A hardened steel piston, 20.7 mm in diameter, slides in an anodised aluminium bore of 21 mm. A gear rack on one side pushes it against the opposite wall. We need a ring near each end of the piston that carries this push, so that the steel never touches the bore.

The groove is 18 mm in diameter and 3.2 mm wide. The ring has to go into it over the full 20.7 mm of the piston. One ring sees up to 150 N on the side away from the rack, and at most 25 N toward it. It slides up to 28.6 mm per swing, at about 70 mm/s on average. Grease is put in once, for life, at 5 to 50 °C. It seals nothing. Each table holds four, so plan for 12,000 a year.

Acetal slides well on anodised aluminium with little grease, and at 12,000 a year it is injection moulded with the split already open.

The outside is 20.9 mm, so the ring stands 0.1 mm proud of the piston all round and still has 0.05 mm of play in the bore. The inside matches the 18 mm groove, which gives a wall of 1.45 mm. It is 3 mm wide in the 3.2 mm groove. The 0.3 mm chamfers on its outer edges leave 2.4 mm to bear on the bore. The load then spreads to 150 / (20.9 x 2.4) = 3.0 MPa, which is low for acetal.

To pass over the piston the ring springs open from 18 to 20.7 mm. That strains the wall by about 0.9 per cent on average and twice that opposite the gap, which acetal takes without damage. The 1 mm gap is fitted toward the rack, where the load is small, and the mould's gate lies opposite. Small chamfers on the outer edges lead the ring into the bore.

The model, in OpenSCAD:

```openscad
// Wear ring.

$fn = 96;

LEAD = 0.3;  // chamfer on the outer edges
WEAR_GROOVE_D = 18;
WEAR_W = 3;
WEAR_OD = 20.9;
WEAR_GAP = 1;

eps = 0.01;

module ring_profile() {
    polygon([
        [WEAR_GROOVE_D / 2, 0],
        [WEAR_OD / 2 - LEAD, 0],
        [WEAR_OD / 2, LEAD],
        [WEAR_OD / 2, WEAR_W - LEAD],
        [WEAR_OD / 2 - LEAD, WEAR_W],
        [WEAR_GROOVE_D / 2, WEAR_W]
    ]);
}

difference() {
    rotate_extrude() ring_profile();

    // the split lies toward the rack, where the load is small
    translate([-WEAR_GAP / 2, WEAR_OD / 4, -eps])
        cube([WEAR_GAP, WEAR_OD / 2, WEAR_W + 2 * eps]);
}
```
